Needed: the upright of a sprayer's drop leg, 3,000 a year. It slides and turns in a clamp sleeve of 16.5 mm bore and 110 mm length, where two M8 screws 80 mm apart press on it, and it must give at least 400 mm of height adjustment. Its lower end, the datum, sits in a 16.1 mm socket 16 mm deep and is welded there through a 10 mm hole in the socket's floor. A 3 mm pin crosses both 11 mm above the end. The leg reaches 373 mm below the datum and should be about 1 m long in all. A side push of 60 N acts 356 mm below the datum, and up to 873 mm below the sleeve. Mud and fertiliser reach it.

The sleeve and socket call for a 16 mm bar, and the clamping screws speak for a solid one, since their tips would dent a thin tube. Bright mild steel comes to size and needs only cutting, chamfering and one cross hole, drilled together with the socket after welding. Zinc plating follows.

At the sleeve's mouth, 60 N x 873 mm over 402 mm³ is 130 MPa. At the pin hole the lever is 367 mm and the section modulus falls to about 274 mm³, which gives 80 MPa. Both are well under the yield of 235 MPa.

With 373 mm below it, a length of 627 mm makes the leg 1 m. Less the socket's 16 mm and the sleeve's 110, that leaves 501 mm to slide.

The 2 mm chamfers ease the bar into sleeve and socket, and still leave a 12 mm flat at the tip for the 10 mm plug weld.

The part in FreeCAD (millimetres):

```python
"""Rod."""

import FreeCAD as App
import Part
from FreeCAD import Vector
from math import asin, degrees

LENGTH = 1000
TEE_H = 44
TUBE_FREE = 198
BLOCK_H = 40
BLOCK_Z = TEE_H + TUBE_FREE
WIRE, COIL_R, COILS = 4.5, 11.25, 22
COIL_LIFT = 3  # first wire centre above the block
SPRING_Z = BLOCK_Z + BLOCK_H + COIL_LIFT
SPRING_L = COILS * WIRE
SPIGOT_L = 14
NECK_D = 2 * COIL_R - WIRE
PIN_D = 3
PIN_TURN = degrees(asin(PIN_D / NECK_D))
ROD_D, ROD_CHAMFER = 16, 2
SOCKET_FLOOR = 3
ROD_IN = SPIGOT_L - SOCKET_FLOOR
ROD_Z = SPRING_Z + SPRING_L - ROD_IN
ROD_L = LENGTH - ROD_Z

reach = App.Rotation(Vector(0, 0, 1), PIN_TURN).multVec(Vector(ROD_D, 0, 0))
section = Part.Face(Part.Wire(Part.makeCircle(PIN_D / 2, Vector(0, 0, ROD_IN), reach)))
pin = [section.extrude(reach), section.extrude(reach * -1)]

rod = Part.makeCylinder(ROD_D / 2, ROD_L)
rims = [e for e in rod.Edges if isinstance(e.Curve, Part.Circle)]
rod = rod.makeChamfer(ROD_CHAMFER, rims).cut(pin)

result = rod
Part.show(result)
```
